In a current transformer that opens, this part completes the magnetic ring over the conductor. Sizes in mm from the plane where it meets the lower core, z up.

- Lower core: two pole faces, each 4 × 13, with 18 between them.
- Flux: at 120 A in the conductor, 3,000 turns on the lower core must make 8.6 V at 50 Hz. The ferrite saturates at 0.41 T when hot.
- A plastic liner arches over the conductor inside this part: 17.6 wide, round-headed, top at z 11. The part must be free to sink 0.5 towards it when the jaw opens.
- A leaf spring 13 wide presses on the top and needs 3.3 below the jaw's ceiling at z 19.
- The jaw leaves 26.7 across, and the liner 13.5 along the conductor.
- Air in the joint shifts the phase and spoils the energy reading.
- 150,000 a year.

Flux sets the section. With legs of 4 × 13 mm to match the poles, it is 8.6 / (4.44 × 50 × 3000 × 52×10⁻⁶) = 0.25 T, well under saturation. The crown is 4.2 mm thick, so it is no bottleneck.

The shape is an arch of one section along the conductor, which suits pressing and firing. It is 26 mm wide and 15.7 mm high. The opening is 18 mm wide with its crown at z 11.5, which gives the 0.5 mm of float over the liner and 0.2 mm at each side. The top is flat in the middle for the spring, and its corners are rounded to 4 mm.

Firing leaves the faces too rough to meet closely. At this flux, 0.01 mm of air takes 2 A of peak magnetising current out of 170 A, or 0.7 degrees of phase. So the two feet are pressed with stock, then ground and lapped flat together.

The part in build123d (millimetres):

```python
"""Upper core. Here z starts at the underside of the transformer, so the joint with the lower core is at z = 29.8."""

from math import radians, tan
from build123d import *

DRAFT = 0.6
SLOPE = tan(radians(DRAFT))
PLAY = 0.2  # between mouldings that move
CUT = Mode.SUBTRACT
CT_H = 29
LINER_T = 0.7
JAW_RIM = CT_H + 2 * PLAY  # the jaw's lower edge, 0.4 below the joint
WINDOW = 16.2
WINDOW_Z = 32
CORE_GAP, CORE_LEG, CORE_D, CORE_FACE, CORE_TOP, CORE_FLOAT = 18, 4, 13, 29.8, 45.5, 0.5


def arch(width, centre, depth, mode=Mode.ADD):
    """A round-headed opening along y that widens by the draft down to the jaw's rim."""
    foot = width / 2 + (centre - JAW_RIM) * SLOPE
    with BuildSketch(Plane.XZ) as front:
        with BuildLine():
            Polyline((-width / 2, centre), (-foot, JAW_RIM), (foot, JAW_RIM), (width / 2, centre))
            CenterArc((0, centre), width / 2, 0, 180)
        make_face()
    extrude(front.sketch, depth / 2, both=True, mode=mode)


stock = 0

crown = WINDOW_Z + WINDOW / 2 + LINER_T + CORE_FLOAT
with BuildPart() as core:
    with BuildSketch(Plane.XZ) as section:
        with Locations((0, CORE_TOP)):
            Rectangle(CORE_GAP + 2 * CORE_LEG, CORE_TOP - CORE_FACE + stock, align=(Align.CENTER, Align.MAX))
        fillet(section.vertices().group_by(Axis.Y)[-1], CORE_LEG)
    extrude(amount=CORE_D / 2, both=True)
    arch(CORE_GAP, crown - CORE_GAP / 2, CORE_D, CUT)

result = core.part
```
